Each phase of a 16 A, 400 V industrial socket passes through one of these, from a 5 mm plug pin to a supply wire of 1 to 4 mm², and 300,000 are needed a year. From a shoulder plane as datum, its front runs in an 8 mm chamber with its mouth 20 mm ahead, where the pin must be free to enter 18 mm and a spring ring 4 mm wide and 0.3 mm thick clasps it from 1.5 mm behind the mouth; its rear lies in a 10.5 mm pocket, 14.25 mm deep, with a flat side 4.25 mm from the axis. An M3.5 screw with a 2.2 mm flat point comes through that side 10.5 mm behind the datum to clamp the wire, and push or pull from the plug reaches 30 N.

Good conduction, a tapped terminal and springy fingers in one piece suit free-cutting brass, turned from bar. The front is 7 mm across, and two crossed slits 17 mm long make four fingers. Their contact band is 4.8 mm, so a 5 mm pin spreads each by 0.1 mm. That bends them to about 3 × 100,000 × 0.1 × 0.8 / 15² = 107 MPa. A shallow groove keeps the spring ring in place. At the thinnest point the fingers still have about 13 mm² together, or 1.2 A/mm².

The rear is a 10 mm barrel whose step takes the pull and whose end takes the push. A flat 4 mm from the axis stops it turning. The 4.2 mm wire bore is set 1.3 mm off centre, away from that flat. This leaves 3.2 mm of thread, five turns, where a centred bore would leave 1.9 mm. The screw's narrow point closes the bore to 0.3 mm.

The model, in CadQuery:

```python
"""Phase sleeve."""

from math import radians, tan
import cadquery as cq

PLAY = 0.2
BORE_DEPTH = 38.5
LEDGE_T = 2
PHASE_PIN = 5
MOUTH_Z = -20.5
TERMINAL_L = 14
SHOULDER_Z = -BORE_DEPTH - LEDGE_T
FINGER = 1
TERMINAL_WALL = 2.5
FLAT = 1.5
GRIP = 0.1
RELIEF = 0.05
UNDERSIZE = 0.2
SLIT_W, SLIT_L, CONTACT_L, PIN_BORE_END = 0.6, 17, 3, 1
RING_W = 4
RING_FROM = 1.5
GROOVE = 0.15
WIRE_BORE = 4.2
WIRE_OFF = 1.3
WIRE_DEPTH = 9.5
TERMINAL_D = 3.5
SCREW_FROM_END = 3.5
ON_FLOOR = (True, True, False)


def drilled(d, depth):
    """A blind hole up from z = 0, with the drill's point."""
    return (
        cq.Workplane("XZ")
        .polyline([(0, 0), (d / 2, 0), (d / 2, depth), (0, depth + 0.3 * d)])
        .close()
        .revolve(360, (0, 0, 0), (0, 1, 0))
    )


def sleeve_outside(pin, top, end):
    """Radius and height from the mouth back: fingers, shoulder, terminal."""
    finger, barrel = pin / 2 + FINGER, pin / 2 + TERMINAL_WALL
    return [(finger - 0.3, top), (finger, top - 0.6), (finger, 0), (barrel, 0), (barrel, end + 0.5), (barrel - 0.5, end)]


def sleeve_inside(pin, top):
    """Lead-in, contact band under the pin's size, relief and drill point."""
    r = pin / 2
    return [(r + 0.4, top), (r - GRIP, top - 1), (r - GRIP, top - CONTACT_L), (r + RELIEF, top - CONTACT_L - 1), (r + RELIEF, LEDGE_T),
            (r - UNDERSIZE, LEDGE_T - 0.4), (r - UNDERSIZE, PIN_BORE_END), (0, PIN_BORE_END - (r - UNDERSIZE) * tan(radians(20)))]


pin, top, end = PHASE_PIN, MOUTH_Z - SHOULDER_Z, -TERMINAL_L

contact = (
    cq.Workplane("XZ")
    .polyline(sleeve_outside(pin, top, end)[::-1] + sleeve_inside(pin, top) + [(0, end)])
    .close()
    .revolve(360, (0, 0, 0), (0, 1, 0))
)

ring_groove = (
    cq.Workplane("XY", origin=(0, 0, top - RING_FROM - RING_W / 2 - (RING_W + PLAY) / 2))
    .circle(pin / 2 + FINGER + GROOVE)
    .circle(pin / 2 + FINGER - GROOVE)
    .extrude(RING_W + PLAY)
)
contact = contact.cut(ring_groove)

slit = cq.Workplane("XY", origin=(0, 0, top - SLIT_L)).box(2 * pin, SLIT_W, SLIT_L, centered=ON_FLOOR)
contact = contact.cut(slit).cut(slit.rotate((0, 0, 0), (0, 0, 1), 90))

flat = (
    cq.Workplane("YZ", origin=(pin / 2 + FLAT, 0, 0))
    .rect(4 * pin, 3 * TERMINAL_L)
    .extrude(pin)
)
contact = contact.cut(flat)

contact = contact.cut(drilled(WIRE_BORE, WIRE_DEPTH).translate((-WIRE_OFF, 0, end)))

screw_hole = (
    cq.Workplane("YZ", origin=(-WIRE_OFF, 0, end + SCREW_FROM_END))
    .circle(TERMINAL_D / 2)
    .extrude(2 * pin)
)
contact = contact.cut(screw_hole)

result = contact
```
